- Closes the top of a 230 L hydraulic oil tank and carries the equipment on it. Positions count from its centre, x across, y to the rear.
- Tank walls below: 690 × 500 mm outside, 4 mm thick. The frame is 710 mm wide outside, with 520 mm between its posts from front to rear.
- Threaded sockets to be welded in: M36 at (–270, –190), (0, 0) and (–20, 190); M20 at (–110, –130).
- Oil cooler, 19 kg, with a fan: four M8 bolts at x = 220 ± 85, y = –30 ± 120.
- Pressure filter, 11 kg, on the first M36 socket; return filter, 4 kg, on the second.
- An arm must get in for cleaning, at (–170, 90). The hatch there is 200 mm across.
- Outdoors; rain and dust must stay out of the oil.
- 40 a year.

The lid is both roof and equipment shelf, so it is thicker than the walls: 8 mm S235 against 4. That gives the cooler's M8 bolts a full diameter of thread in the plate itself, without nuts inside the tank.

It measures 702 × 512 mm. The 6 mm that overhang the walls on every side give a ledge for an outside fillet, and still clear the posts by 4 mm.

The laser cuts the large openings: 160 mm for an arm, and holes 2 mm over the sockets' threads, 38 and 22 mm, over which the sockets are welded. Six M6 holes on a 180 mm circle hold the hatch's cover, midway across the 20 mm rim between opening and cover edge. These and the four M8 holes are drilled and tapped in a jig. All ten run right through into the tank, and rain would creep down their threads into the oil: the screws are therefore set with thread sealant, and the cover lies on a rubber gasket.

The part in CadQuery (millimetres):

```python
"""Tank lid."""

import math

import cadquery as cq

FRAME_W = 710
FRAME_L = 1200
BOX = (60, 4)
MID_POST_Y = 560
LID_T = 8
COVER = (200, 160, 180, (-170, 90))
TANK_W = FRAME_W - 20
TANK_L = FRAME_L - 2 * BOX[0] - MID_POST_Y - 20
LID_PORTS = {"pressure filter": ((-270, -190), 36), "return filter": ((0, 0), 36), "breather": ((-20, 190), 36), "level switch": ((-110, -130), 20)}
COOLER_AT = (220, -30)
COOLER_FEET = (170, 240)


def polar(length, angle):
    return (length * math.cos(math.radians(angle)), length * math.sin(math.radians(angle)))


def on_circle(diameter, count, first=0.0):
    return [polar(diameter / 2, first + k * 360 / count) for k in range(count)]


def corners(width, length):
    return [(x * width / 2, y * length / 2) for x in (-1, 1) for y in (-1, 1)]


SOCKET_HOLE = 2  # over the thread
COVER_SCREWS = [(COVER[3][0] + x, COVER[3][1] + y) for x, y in on_circle(COVER[2], 6)]
COOLER_SCREWS = [(COOLER_AT[0] + x, COOLER_AT[1] + y) for x, y in corners(*COOLER_FEET)]

lid = cq.Workplane("XY").box(TANK_W + 12, TANK_L + 12, LID_T, centered=(True, True, False))
for points, d in [([COVER[3]], COVER[1]), (COVER_SCREWS, 6), (COOLER_SCREWS, 8), *[([at], d + SOCKET_HOLE) for at, d in LID_PORTS.values()]]:
    lid = lid.faces(">Z").workplane(origin=(0, 0, 0)).pushPoints(points).hole(d)

result = lid
```
